This part goes between a 1 kW servo motor and the wrist housing of a robot. The motor has a 130 mm square flange, a Ø110 spigot 3 mm high with an O-ring in the flange's face round it, four M8 screws on Ø145 and a Ø22 shaft 55 mm long; the housing offers a Ø110 H7 bore and four M8 threads on the same circle. The reducer begins 30 mm below the housing's face, and its pinion may be only 17.5 mm in diameter, thinner than the shaft, so the shaft must end before the reducer. The motor weighs 7 kg and turns with up to 15 N m, grease below must not leak out, and 200 are needed a year.

Bolted straight on, the shaft would run 25 mm into the reducer. A block 35 mm thick ends it 10 mm short, which leaves room for the thin pinion beyond it.

The block repeats the motor's own interface. On one side a Ø110 H7 recess, 5 mm deep, takes the motor's spigot. On the other a spigot of Ø109.96, 3 mm high, enters the housing. A groove round that spigot holds an O-ring against the grease. The 90 mm bore lets the gear through.

Four 9 mm holes pass the motor's screws right through into the housing, so the adapter needs none of its own.

Loads are small; what counts is that recess and spigot are true to each other. I mill it from 6061 plate, which cuts fast and adds little weight at the arm's end.

The model, in CadQuery:

```python
"""Wrist adapter, drawn upside down: the motor's flange lies on z = 0, and the housing's face on z = 35."""

import cadquery as cq

CLEARANCE = {3: 3.4, 4: 4.5, 5: 5.5, 6: 6.6, 8: 9, 10: 11, 12: 13.5, 16: 17.5, 20: 22}
LEAD_IN = 1

# the J4 motor
frame, circle, screw, spigot = 130, 145, 8, 110
corner = frame * 0.08
groove = spigot + 4  # Inside diameter of the O-ring's groove.

WRIST_ADAPTER = 35
ADAPTER_WALL, MOTOR_GROOVE = 10, (3.2, 1.9)  # the groove of a motor's or adapter's O-ring: width, depth
SPIGOT_H = 3

# It has the outline of the motor's flange, which lies on z = 0
adapter = (
    cq.Workplane("XY")
    .rect(frame, frame)
    .extrude(WRIST_ADAPTER)
    .edges("|Z")
    .fillet(corner)
)

# and repeats its spigot and its O-ring's groove.
top = cq.Workplane("XY", origin=(0, 0, WRIST_ADAPTER))
adapter = adapter.union(
    top.circle(spigot / 2 - 0.02).extrude(SPIGOT_H).faces(">Z").edges().chamfer(0.5)
)
adapter = adapter.cut(
    top.circle(groove / 2 + MOTOR_GROOVE[0]).circle(groove / 2).extrude(-MOTOR_GROOVE[1])
)

# The seat for the motor's spigot with the way for the input gear, and the holes for the motor's screws.
result = (
    adapter
    .faces("<Z").workplane(origin=(0, 0, 0))
    .hole(spigot, SPIGOT_H + 2)
    .faces("<Z").edges(cq.selectors.RadiusNthSelector(-1))
    .chamfer(LEAD_IN)
    .faces("<Z").workplane(origin=(0, 0, 0))
    .hole(spigot - 2 * ADAPTER_WALL)
    .faces("<Z").workplane(origin=(0, 0, 0))
    .polarArray(circle / 2, 45, 360, 4)
    .hole(CLEARANCE[screw])
)
```
